The magnet body of a servo motor's holding brake: it houses the coil and the springs, and pulls the armature off the lining. Datum: back face z = 0, poles toward −z, shaft axis.

- Seat: 68.2 mm bore. A 24.4 mm hub turns inside the cup.
- Coil: 37 mm inside, 54 mm outside, 9.5 mm long, 1050 turns, 59 Ω cold, potted. Supply 24 V, at worst 21.6 V and 30 % more resistance.
- Coil socket: 4.5 mm wide and 3.7 mm high, at 97°, radius 29.7 outward.
- Armature: 68 × 26 mm, 0.2 mm from the poles.
- Springs: six at radius 30.75 (0°, 60° and so on), 4 mm across, 8.2 mm long when they press with 16 N each.
- Three M3 screws at the same radius (30°, 150°, 270°), each through a spacer with a 4.4 mm foot, 1.5 mm long.

Dry, up to 100 °C. We need 20,000 a year.

Pull decides the iron. Six springs press with about 100 N, and the poles left round coil and holes are about 490 mm² inside and 1080 mm² outside. 100 N then takes 0.29 mWb: 0.6 T in the inner pole, and 1.0 T in the 2.5 mm floor at radius 18. Across 0.2 mm that needs about 140 ampere-turns. The hot coil at 21.6 V gives 1050 × 21.6 / 77 = 295.

The body is 68 mm across, 13.5 mm long and bored 26 mm to clear the hub. Its pocket, 36 to 55 mm across and 11 mm deep, leaves 0.5 mm of resin round the coil. The pocket opens along the press, so I sinter the cup in steel, drill the small holes and grind the poles flat.

Spring holes are 4.5 mm wide and 8 mm deep, with 1 mm of iron on either side. Spacer seats are 2 mm deep, so the feet never touch bottom. A 5.5 mm slot through the outer pole takes the socket and the coil's ends.

The model, in OpenSCAD:

```openscad
// Brake field cup. z = 0 is its back, the pole faces look to -z.

$fn = 192;
eps = 0.01;

M3_HOLE = 3.4;
BRAKE_D = 68;
BRAKE_BORE = 26;
BRAKE_R = 30.75;
CUP_L = 13.5;
POCKET_IN = 18;
POCKET_OUT = 27.5;
POCKET_L = 11;
SPACER_SEAT_L = 2;
SPRINGS = 6;
SPRING_HOLE = 4.5;
SPRING_SUNK = 8;
BRAKE_LEAD_ANGLE = 97;
BRAKE_LEAD_W = 5.5;
PLINTH_R = 29.7;

SPACER_ANGLES = [30, 150, 270];
SPRING_ANGLES = [for (k = [0 : SPRINGS - 1]) 360 / SPRINGS * k];

module discs(angles, d) {
    for (a = angles)
        rotate(a) translate([BRAKE_R, 0]) circle(d = d);
}

// The slot through the outer pole, between two radii: the coil's ends come out in it, and its socket lies in it.
module lead_way(start, end) {
    rotate(BRAKE_LEAD_ANGLE)
        translate([start, -BRAKE_LEAD_W / 2])
            square([end - start, BRAKE_LEAD_W]);
}

module cup_outline() {
    difference() {
        circle(d = BRAKE_D);
        lead_way(PLINTH_R, BRAKE_D);
        circle(d = BRAKE_BORE);
        discs(SPACER_ANGLES, M3_HOLE);
    }
}

module cup_pocket() {
    difference() {
        circle(POCKET_OUT);
        circle(POCKET_IN);
    }
    lead_way(POCKET_IN + 1, PLINTH_R + eps);
}

// A cut of the given depth into the pole faces
module sink(depth) {
    translate([0, 0, -CUP_L - eps])
        linear_extrude(depth + eps) children();
}

difference() {
    translate([0, 0, -CUP_L]) linear_extrude(CUP_L) cup_outline();
    sink(POCKET_L) cup_pocket();
    sink(SPRING_SUNK) discs(SPRING_ANGLES, SPRING_HOLE);
    sink(SPACER_SEAT_L) discs(SPACER_ANGLES, SPRING_HOLE);
}
```
